- A finger that hangs behind a wafer cassette while a robot's gripper carries it. If the cassette swings, it leans on the finger's tip.
- Above: the lower edge of a 12 mm thick aluminium plate. The finger hangs from the middle of the plate's thickness, on an M5 stud that is set with thread lock and stands 10 mm out of the edge.
- Below: a plastic tip, made to suit and replaceable. Its end is 88 mm below the plate.
- Load: 25 N sideways, about 82 mm below the plate. The finger should give less than 1 mm.
- It must not be wider than the plate is thick.
- Cleanroom; low mass.
- One per robot, 120 a year.

The finger is a cantilever with 25 N × 82 mm = 2.05 N m at its root. Round bar of 9 mm, weakened there by an M5 thread, has a section modulus of 65 mm³, so it sees 32 MPa. It gives about 0.2 mm at the load. It also stays inside the plate's 12 mm.

A softer aluminium would carry this load too. 7075-T6 costs little on a 13 g part and makes stronger threads.

The rod is sawn and then faced square to 76 mm, and the tip adds the last 12 mm of the 88. The upper end has an M5 thread, 11 mm deep, and the flat face round it bears on the plate. The lower end has an M4 thread, 9 mm deep, for the tip's screw, so a worn tip changes without taking the finger off. Two flats for a spanner are milled into its sides. Otherwise the bar stays as drawn, and it is painted.

The finger's upper face stays shut under 2.05 N m only if the stud pulls with 1.4 kN. That takes about 1.5 N m, more than a hand can put on a smooth 9 mm bar. So the bar has two flats, from 20 to 28 mm below the plate. They are 7.8 mm apart, so that an 8 mm spanner still goes on over the paint. The finger is tightened to 2.5 N m, and the stud then pulls with about 2.5 kN. At the flats the load's moment is at most 25 N × 62 mm = 1.55 N m, on a section modulus of 66 mm³. That makes 23 MPa, less than at the root. The spanner must also hold the finger while the tip's screw is undone, or the finger can unscrew with it.

The model, in FreeCAD:

```python
"""Steady finger, upside down: z = 0 is the face on the plate, and z grows towards the tip."""

import FreeCAD as App
import Part
from FreeCAD import Vector

UP, DOWN = Vector(0, 0, 1), Vector(0, 0, -1)
PITCH = {2.5: 0.45, 3: 0.5, 4: 0.7, 5: 0.8, 6: 1, 8: 1.25, 10: 1.5}
FINGER = dict(d=9, rod=76)
FLATS = dict(across=7.8, z=24, high=8)  # for an 8 mm spanner, with room for paint; z is their middle


def drill(shape, place, direction, d, depth):
    return shape.cut(Part.makeCylinder(d / 2, depth, place, direction))


def tap(shape, place, direction, m, depth):
    """A blind thread, with the tapping drill two pitches deeper."""
    shape = drill(shape, place, direction, m, depth)
    return drill(shape, place, direction, m - PITCH[m], depth + 2 * PITCH[m])


finger = Part.makeCylinder(FINGER["d"] / 2, FINGER["rod"])
finger = tap(finger, Vector(0, 0, 0), UP, 5, 11)
finger = tap(finger, Vector(0, 0, FINGER["rod"]), DOWN, 4, 9)
for x in (-FLATS["across"] / 2 - FINGER["d"], FLATS["across"] / 2):
    corner = Vector(x, -FINGER["d"], FLATS["z"] - FLATS["high"] / 2)
    finger = finger.cut(Part.makeBox(FINGER["d"], 2 * FINGER["d"], FLATS["high"], corner))

result = finger
Part.show(result)
```
